Inside a drone's battery pack, four cells lie in two columns side by side. Something must keep the bare metal of one column from touching the other's.

Datum: pack's front face, on its centreline; x aft, z up; mm.
- Cells are 21.5 across, and the columns stand 0.4 apart where they come closest.
- A protection board ends at x = 12, and a copper bridge at the rear starts at x = 153.3. The case is 21.8 high inside.
- Bare copper tabs lie at x = 12 to 12.3 and 82.5 to 83.1.
- Two insulated leads, 1 mm thick, must change columns on their way forward, one at z = 7.5 and one at z = -7.5.
- Up to 16.8 V between the columns; vibration; cells warm to 60 °C.
- 240 a year.

This needs an insulator that survives rubbing in a 0.4 mm gap. Fish paper, a tough insulating card, does that at 0.4 mm thickness, and a laser cuts it flat. A printed wall this thin would be fragile.

The sheet is 141.3 mm long and runs from the board to the bridge, so no tab can reach round an end. Its height is 21.6 mm, which leaves 0.1 mm to the case above and below. It is held by bonding to one of the cells.

The leads have to cross somewhere, and each crossing is a gap in the insulation. I put both at x = 50, as notches 14 mm long in the upper and lower edges. The nearest bare tab is then over 25 mm away. The notches stop 6.2 mm from the middle, which leaves 0.8 mm under a lead, and their inner corners are rounded to 1 mm.

CAD program (build123d, mm):

```python
"""Cell separator. Drawn flat, with x as in the pack."""

from build123d import *

CELL_L = 70.2
STRIP_T = 0.3
SEPARATOR_H, SEPARATOR_T = 21.6, 0.4  # fish paper: a wall between the two columns, from the guard board to the bridge
CROSSING_X, CROSSING_L, CROSSING_Z = 50, 14, 6.2  # notches where the balance leads change sides, far from bare metal
GUARD_X = 8
GUARD_T = 4
CELL_X = (GUARD_X + GUARD_T + STRIP_T, GUARD_X + GUARD_T + 3 * STRIP_T + CELL_L)

front, back = GUARD_X + GUARD_T, CELL_X[1] + CELL_L
with BuildPart() as sheet:
    with BuildSketch():
        with Locations(((front + back) / 2, 0)):
            Rectangle(back - front, SEPARATOR_H)
        with Locations((CROSSING_X, -CROSSING_Z - SEPARATOR_H / 2), (CROSSING_X, CROSSING_Z + SEPARATOR_H / 2)):
            RectangleRounded(CROSSING_L, SEPARATOR_H, 1, mode=Mode.SUBTRACT)
    extrude(amount=SEPARATOR_T)

result = sheet.part
```
